Our mopping robot carries about 120 mL of water in a flat ABS tray under its tail. The tray needs a watertight top.

Datum: the robot's centre, y to the rear. Inside the tray's rim the outline is an arc of radius 165 mm, cut off at y = 53.5 mm; between x = ±120 mm it goes on forward to y = 36 mm. At the rear a notch reaches in to y = 158 mm, 30 mm wide there and about 36 mm where it meets the arc. Corners: 9 mm at the front, 6 mm at the steps, 4 mm at the arc's ends.

The top rests on a ledge 1.8 mm wide, 5.9 mm below the rim. Chassis ribs reach 2.4 mm below the rim. A roller needs a free window from x = -18 to 18 and y = 120 to 143 mm, which the tray also walls off. Along the ledge and the top of that wall runs an energy director, a ridge 0.4 mm high that melts down in the weld. The filler plug fits a 14 mm hole at (70, 100).

It is filled and carried by hand daily. 100,000 a year.

The top must never leak and never needs opening, so it can be joined for good. I mould it in ABS like the tray, so that the two weld by ultrasound, without glue or a gasket.

It is a flat plate of 2.5 mm. That is stiff enough to pass the weld's vibration to a joint all round, and its upper face still ends below the chassis ribs. The outline follows the rim with 0.2 mm of room, which centres the plate for welding. A flat underside needs no matching groove.

The window of 36 × 23 mm, with 3 mm corners, lines up with the tray's own wall, and is welded round its edge as well. The 14 mm filler hole has straight sides for the plug to seal against. With no ribs or hooks, the plate comes from a plain two-part mould, with the sprue in its middle so that it fills evenly to both ends.

CAD program (build123d, mm):

```python
"""Tank top. Heights count from the floor; the plate is drawn before the weld, on the tip of the tray's energy director, 0.4 mm above the ledge."""

from math import hypot
from build123d import *

DRAFT = 1.0
REAR_Z = 22
TANK_R = 167
TANK_FRONT = 34
TANK_STEP = (122, 51.5)
TANK_LEDGE = 16.5
TANK_WALL = 2.5
TANK_WINDOW = (-18, 18, 120, 143)
TANK_NOTCH = (15, 160)
FILLER = (70, 100)
FILLER_D = 14


def rect(x0, x1, y0, y1, r=0, grow=0):
    w, h = abs(x1 - x0) + 2 * grow, abs(y1 - y0) + 2 * grow
    with BuildSketch() as s:
        with Locations(((x0 + x1) / 2, (y0 + y1) / 2)):
            RectangleRounded(w, h, r + grow if r + grow > 0.2 else 0.6) if r else Rectangle(w, h)
    return s.sketch


def discs(points, d):
    with BuildSketch() as s:
        with Locations(*points):
            Circle(d / 2)
    return s.sketch


def outline(*points):
    """A polygon; a third number at a corner is its radius."""
    area = sum(a[0] * b[1] - a[1] * b[0] for a, b in zip(points, points[1:] + points[:1]))
    with BuildSketch() as s:
        Polygon(*[p[:2] for p in points[::1 if area > 0 else -1]], align=None)
        for p in points:
            if len(p) > 2:
                fillet(s.vertices().sort_by_distance((p[0], p[1], 0))[0], p[2])
    return s.sketch


def pad(sketch, start, end, taper=DRAFT, on=Plane.XY, mode=Mode.ADD, mitred=False, r=0):
    """Extrudes a sketch from one level to another; it narrows toward the end, whose edge has the radius r. Mitred, its inside corners stay sharp."""
    with BuildPart() as feature:
        extrude([f if f.normal_at().Z > 0 else -f for f in sketch.faces()], abs(end - start), taper=0 if mitred else taper)
        if mitred:
            draft(feature.faces().sort_by(Axis.Z)[1:-1], Plane.XY, taper)
        if r:
            fillet(feature.faces().sort_by(Axis.Z)[-1].edges(), r)
    solid = feature.part if end > start else feature.part.mirror(Plane.XY)
    add(solid.moved(Location(on.offset(start))), mode=mode)


def pocket(sketch, start, end, taper=DRAFT, on=Plane.XY, mitred=False, r=0):
    pad(sketch, start, end, taper, on, Mode.SUBTRACT, mitred, r)


def bore(points, d, start, end, on=Plane.XY):
    pocket(discs(points, d), start, end, 0, on)


def rear_plan(radius, corner, notch, inset, tip_r, notch_r):
    """The rear of the disc, stepped round the wheels and notched at the tail."""
    x, y, front = corner[0] - inset, corner[1] + inset, TANK_FRONT + inset
    with BuildSketch() as s:
        add(outline((-200, 200), (-200, y), (-x, y, 4 + inset), (-x, front, 11 - inset), (x, front, 11 - inset), (x, y, 4 + inset), (200, y), (200, 200)))
        Circle(radius - inset, mode=Mode.INTERSECT)
        foot, mouth, depth = notch[0] + inset, notch[1] + inset, notch[2] - inset
        add(outline((-mouth, 175), (-foot, depth, notch_r + inset), (foot, depth, notch_r + inset), (mouth, 175)), mode=Mode.SUBTRACT)
        rim = [v for v in s.vertices() if abs(hypot(v.X, v.Y) - radius + inset) < 0.01]
        fillet(rim, tip_r - inset)
    return s.sketch


def tank_plan(inset):
    return rear_plan(TANK_R, TANK_STEP, (TANK_NOTCH[0] - 2, TANK_NOTCH[0] + 6, TANK_NOTCH[1]), inset, 6, 1)


with BuildPart() as p:
    pad(tank_plan(2.2), TANK_LEDGE, TANK_LEDGE + TANK_WALL, 0)
    pocket(rect(*TANK_WINDOW, 3), TANK_LEDGE, REAR_Z, 0)
    bore([FILLER], FILLER_D, TANK_LEDGE, REAR_Z)

result = p.part
```
